A microlitre syringe has a needle that is changed by hand. A small part on the needle lets the nut press a PTFE ferrule tight and keeps the needle in its place.

On the needle's axis, from the glass face on which the ferrule lies:
- The ferrule fills the first 2.5 mm of a steel bore, 2.45 mm in diameter. The bore's mouth is at 3.7 mm.
- The nut's inner face is at 5.7 mm when tight, and can go 0.5 mm further. The nut has a 2.4 mm hole in front and an M5 x 0.5 thread, 4.5 mm inside.
- The needle is 0.7 mm tube with a 0.2 mm bore, which must stay open. It may not slip: its tail ends 0.3 mm from the plunger.
- The nut presses with about 100 N, and 68.9 bar on the ferrule adds 32 N.
- Solvent may splash it, up to 80 °C.
- One per syringe, 2,000 a year.

Nut and ferrule are 3.2 mm apart, and a headed sleeve of that length carries the force between them. It is turned from 303 stainless, which cuts cleanly at this size and stands the solvents.

The sleeve is 2.4 mm in diameter and enters the 2.45 mm bore by 1.2 mm. Only 0.025 mm is left all round, so the squeezed PTFE has little room to creep out. The 0.75 mm hole leaves the same gap at the needle. Through the sleeve's section the load is 132 N / 4.1 mm² = 32 MPa.

The head is 3.8 mm across. It passes the nut's 4.5 mm thread and covers the 2.4 mm hole by 0.7 mm all round. At 1 mm thick it still stands 1 mm off the bore's mouth, more than the nut's last 0.5 mm, so the ferrule always takes the squeeze.

The collar is crimped on the needle, whose 0.25 mm wall helps to keep the bore open. It is tumbled to take off burrs.

The part in FreeCAD (millimetres):

```python
"""Needle collar. z runs from the head's face on the nut toward the glass, whose face lies at z = 5.7 when the nut is tight."""

import FreeCAD as App
import Part
from FreeCAD import Vector

COLLAR_D, COLLAR_L, COLLAR_HOLE, COLLAR_HEAD_D, COLLAR_HEAD_L = 2.4, 3.2, 0.75, 3.8, 1

head = Part.makeCylinder(COLLAR_HEAD_D / 2, COLLAR_HEAD_L)
sleeve = Part.makeCylinder(COLLAR_D / 2, COLLAR_L - COLLAR_HEAD_L, Vector(0, 0, COLLAR_HEAD_L))
hole = Part.makeCylinder(COLLAR_HOLE / 2, COLLAR_L + 2, Vector(0, 0, -1))

result = head.fuse(sleeve).removeSplitter().cut(hole)
Part.show(result)
```
